When control fails, a heavy robot's lower arm swings against a buffer on the turret. This part is the buffer's core. There are two on each robot, so 6,000 a year.

- It is held in a blind bore in ductile iron, 50 H7 and 55 mm deep, with no room for a nut behind it. Heights are from the bore's mouth.
- A polyurethane sleeve, 72 mm outside, 48.5 bore and 70 long, is pushed over it and must stay on.
- The arm's dog strikes the sleeve sideways, from height 29 up to the sleeve's end.
- The worst steady force is 71 kN: drive at peak torque, plus weight and load, on a lever of 244 mm.
- The arm passes over at height 77.
- It stands in the open, in dust and coolant.

The pin is a short cantilever. The 71 kN acts over heights 29 to 70, so its middle is 49.5 mm above the bore: 3.5 kN m. At 50 mm diameter the section modulus is 12,270 mm³ and the stress 286 MPa. Quenched and tempered 42CrMo4 of this size yields at about 650. A 40 mm pin would see 559 and leave little for impact.

It is plain turned bar, 127 mm long, with one milled flat. The lower 55 mm are 0.06 larger than the 50 mm above, so it presses into the bore and needs no screw. A fully round pin would shut the air into the blind bore: with 0.5 mm still to go, air that can't leak out would be at 110 bar and push back with about 21 kN. So a flat 1 mm deep runs along these 55 mm and 1 mm past the bore's mouth, and lets the air out until the pin is home. The sleeve then covers its upper end. The pin goes in with this flat parallel to the dog's push, so that it lies at the side, where bending leaves the steel unstressed. The upper part stands 72 mm high, which carries the whole sleeve and stays 5 mm below the passing arm. The sleeve's bore is 1.5 mm smaller than the pin and grips by itself. Both ends have a lead-in for pressing. The lower one, of 0.5 mm, enters the bore. At the upper end that would leave 49 mm, on which the sleeve's 48.5 bore can't start, so the lead-in there is 1.5 mm, for an end of 47 mm; it begins at height 70.5, still above the sleeve. Blackening gives light protection against rust.

CAD program (CadQuery, mm):

```python
"""J2 stop pin."""

import cadquery as cq

LEAD = 0.5

STOP_FIT = 0.06
START = -55
OUTSIDE = [(50 + STOP_FIT, 0), (50, 72)]  # (diameter, up to z)
SLEEVE_LEAD = 1.5  # at the upper end, where the sleeve's bore of 48.5 has to start
VENT_FLAT, VENT_TOP = 1, 1  # depth, and height above the bore's mouth: it lets the air out of the blind bore

(fit_d, mouth), (d, top) = OUTSIDE

part = (
    cq.Workplane("XY", origin=(0, 0, START))
    .circle(fit_d / 2)
    .extrude(mouth - START)
    .faces("<Z")
    .chamfer(LEAD)
)

# the sleeve's lead-in
upper = (
    cq.Workplane("XY", origin=(0, 0, mouth))
    .circle(d / 2)
    .extrude(top - mouth)
    .faces(">Z")
    .chamfer(SLEEVE_LEAD)
)

# the vent flat looks along x, and the dog pushes along y
flat_x = fit_d / 2 - VENT_FLAT
vent = cq.Workplane("XY", origin=(flat_x, 0, START - 1)).box(
    VENT_FLAT + 1, d, VENT_TOP - START + 1, centered=(False, True, False)
)

result = part.union(upper).cut(vent)
```
